- Closes the top of a two-drawer chest that carries a cupboard. 400 a year.
- Datum: the middle of this panel's front edge; x across, y back.
- The chest's sides have inner faces at x ±462 mm, with rebates 9 mm deep and 18 mm high to take this panel.
- The back panel's front face is at y 513 and has to be fixed to this panel's rear edge. A 12 mm rail covers the front edge.
- A moulding frame 25 mm thick lies on top and reaches in to x ±410 and y 58. It must be held down from below.
- The cupboard, 90 kg with its contents, stands on that frame, mostly above the chest's sides.
- A drawer box runs 18 mm below, so nothing may hang down.
- Bedroom air, 30% to 65% humidity.

The panel is glued at both ends and tied to mouldings that don't change in length, so it must not move with humidity. Veneered plywood meets that; a solid board this wide would not. At 942 × 513 × 18 mm it fills the rebates and reaches the back.

It is sawn to size, then drilled on the router. Six countersunk holes of 4.5 mm let 4 × 40 screws rise into the frame: two near the front at x ±260, and four at x ±425, where the frame's side lengths lie. The screws go 22 mm into its 25 mm and don't break through. Their heads sit flush above the drawer.

The rear edge has three pilots of 2.5 mm, 23 mm deep, at x 0 and ±380. They run at mid-thickness, which leaves nearly 8 mm of plywood on each side.

The part in OpenSCAD (millimetres):

```openscad
// Chest top, drawn underside up: the moulding frame meets the face at z = 0, and the screws enter from the face at z = 18.

$fn = 96;
eps = 0.01;

WIDTH = 960;
REAR = 520;
CHEST_FRONT = -20;
PLY = 18;
LIPPING = 12;
HOUSING = 9;
INSIDE = WIDTH - 2 * PLY;
PANEL_L = INSIDE + 2 * HOUSING;
BACK_T = 9;  // the backs stand in grooves, and their weight steadies the case
BACK_LIP = 6;
BACK_Y = REAR - BACK_LIP - BACK_T;
CHEST_D = BACK_Y - LIPPING - CHEST_FRONT;
LARGE_D = 4;
LARGE_CLEAR = 4.5;
BACK_SCREW_PILOT = 2.5;
EDGE_PILOT_DEPTH = 23;
FRONT_SCREWS = [for (x = [-260, 260]) [x, 20]];  // from a panel's front edge, into its moulding frame
SIDE_SCREW_X = 425;
SIDE_SCREW_Y = [110, 450];
FRAME_SCREWS = concat(FRONT_SCREWS, [for (s = [1, -1], y = SIDE_SCREW_Y) [s * SIDE_SCREW_X, y]]);
BACK_SCREW_X = [-380, 0, 380];

// Clearance hole with a 90 degree countersink in the face at z = PLY
module frame_screw_hole() {
    translate([0, 0, -eps])
        cylinder(d = LARGE_CLEAR, h = PLY + 2 * eps);
    translate([0, 0, PLY - LARGE_D])
        cylinder(r1 = 0, r2 = LARGE_D + eps, h = LARGE_D + eps);
}

module back_screw_pilot() {
    rotate([90, 0, 0])
        translate([0, 0, -eps])
            cylinder(d = BACK_SCREW_PILOT, h = EDGE_PILOT_DEPTH + eps);
}

module panel() {
    difference() {
        translate([-PANEL_L / 2, 0, 0])
            cube([PANEL_L, CHEST_D, PLY]);
        for (p = FRAME_SCREWS)
            translate(p) frame_screw_hole();
        for (x = BACK_SCREW_X)
            translate([x, CHEST_D, PLY / 2]) back_screw_pilot();
    }
}

panel();
```
